- One of two supports that hold a glass laser tube and let it be centred before silicone is poured round it.
- Datum: chassis floor, and the tube's axis 21 mm above it.
- Tube: 25 mm across, 70 g, near 70 °C. It slides in endways.
- Three nylon M3 x 4 set screws press on the glass: one from each side, one from below. The lower one's key comes up through the floor.
- Floor: M3 screws from below, 12 mm to the near side of the axis and 9 mm to the far side. They enter by 5 mm.
- A wire loom, 3.2 mm thick, runs past on the far side, 14 mm from the axis and 7.6 mm up. It is laid in sideways with its connectors on.
- Room: 12 mm along the tube; 18 mm from the axis to the far side.
- 400 a year.

Glass must not be clamped in metal, so the bore is 26.5 mm and leaves 0.75 mm all round for the silicone. The carrier is 28 mm high and the bore breaks through its top. That opening is 22.5 mm wide, enough to pour through but too narrow for the tube to lift out.

The block is 34 mm wide and 10 mm thick, milled from 6061 and anodised. The sides are 3.75 mm thick at the axis, so a 4 mm set screw touching the tube ends 0.5 mm below the surface.

The loom lies in an open notch 6 mm high and 5 mm deep. It takes the place where a screw 12 mm out would go, which fits the floor's uneven spacing. The spacing doesn't stop the carrier from being mounted the wrong way round: the threads are 21 mm apart either way, and the bore then stands 3 mm to the near side. So the notch must be turned to the loom's side by eye. If it isn't, the lower set screw misses its key hole in the floor, which shows before the silicone is poured. Both floor threads are 7 mm deep and stop short of the bore.

CAD program (build123d, mm):

```python
"""Tube carrier. It stands on the chassis floor at z = 0; the tube's axis runs along x at y = 7, z = 21, and +y is the far side."""

from build123d import *

PITCH = {2.5: 0.45, 3: 0.5, 4: 0.7, 5: 0.8, 8: 1.25, 9.525: 1.5875, 10: 1.5}
TAP_DEPTH = 7
HEAD_Z = 27
ROUND = 6
TOP_LEDGE = 1
CREASE = ROUND + TOP_LEDGE
FLOOR_Z = HEAD_Z + CREASE
BEAM_Y, BEAM_Z = 7, 55  # the tube's axis: y from the head's middle, z (like HEAD_Z, FLOOR_Z and LOOM_Z) from under the product's base
CARRIER_T = 10
CARRIER_W = 34
CARRIER_H = 28
CARRIER_BORE = 26.5
CARRIER_SCREW_Y = (BEAM_Y - 12, BEAM_Y + 9)
LOOM_D = 3.2
LOOM_NOTCH_W = 6
LOOM_NOTCH_DEPTH = 5
LOOM_NOTCH_R = 2.2
ANCHOR_H = 6
LOOM_Z = FLOOR_Z + ANCHOR_H + LOOM_D / 2


def moved(places, dx, dy=0):
    return [(x + dx, y + dy, *r) for x, y, *r in places]


def oblong(x0, y0, x1, y1, r=0):
    return [(x0, y0, r), (x1, y0, r), (x1, y1, r), (x0, y1, r)]


def centred(size, r=0, grow=0):
    return oblong(-size[0] / 2 - grow, -size[1] / 2 - grow, size[0] / 2 + grow, size[1] / 2 + grow, r)


CARRIER = oblong(BEAM_Y - CARRIER_W / 2, 0, BEAM_Y + CARRIER_W / 2, CARRIER_H, 1.5)
LOOM_NOTCH = moved(centred((2 * LOOM_NOTCH_DEPTH, LOOM_NOTCH_W), LOOM_NOTCH_R), BEAM_Y + CARRIER_W / 2, LOOM_Z - FLOOR_Z)


def profile(corners):
    """A face from its corners (u, v) or (u, v, radius)."""
    with BuildSketch(mode=Mode.PRIVATE) as sketch:
        Polygon(*[c[:2] for c in corners], align=None)
        for u, v, r in [c for c in corners if len(c) > 2 and c[2]]:
            fillet(sketch.vertices().sort_by_distance((u, v, 0))[0], r)
    return sketch.sketch


def prism(corners, plane, amount, mode=Mode.ADD):
    extrude(plane * profile(corners), amount, dir=plane.z_dir, mode=mode)


def holes(places, way, d, depth):
    """Flat-bottomed holes that start at the places and go that way."""
    with Locations(*[Plane(p, z_dir=way) for p in places]):
        Cylinder(d / 2, depth, align=STANDING, mode=Mode.SUBTRACT)


def tapped(places, way, d, depth=TAP_DEPTH):
    """Blind threads, drilled three pitches deeper."""
    holes(places, way, d, depth)
    holes(places, way, d - PITCH[d], depth + 3 * PITCH[d])


STANDING = (Align.CENTER, Align.CENTER, Align.MIN)
UP = (0, 0, 1)
DOWN = (0, 0, -1)
FRONT = (1, 0, 0)
NEAR = (0, -1, 0)
FAR = (0, 1, 0)


def centring_holes(axis):
    """Two screws set the tube sideways, and one its height."""
    for way in (NEAR, FAR, DOWN):
        holes([axis], way, 3, CARRIER_H)


with BuildPart() as part:
    prism(CARRIER, Plane.YZ.offset(-CARRIER_T / 2), CARRIER_T)
    prism(LOOM_NOTCH, Plane.YZ.offset(-CARRIER_T / 2), CARRIER_T, Mode.SUBTRACT)
    holes([(-CARRIER_T / 2, BEAM_Y, BEAM_Z - FLOOR_Z)], FRONT, CARRIER_BORE, CARRIER_T)
    centring_holes((0, BEAM_Y, BEAM_Z - FLOOR_Z))
    tapped([(0, y, 0) for y in CARRIER_SCREW_Y], UP, 3)

result = part.part
```
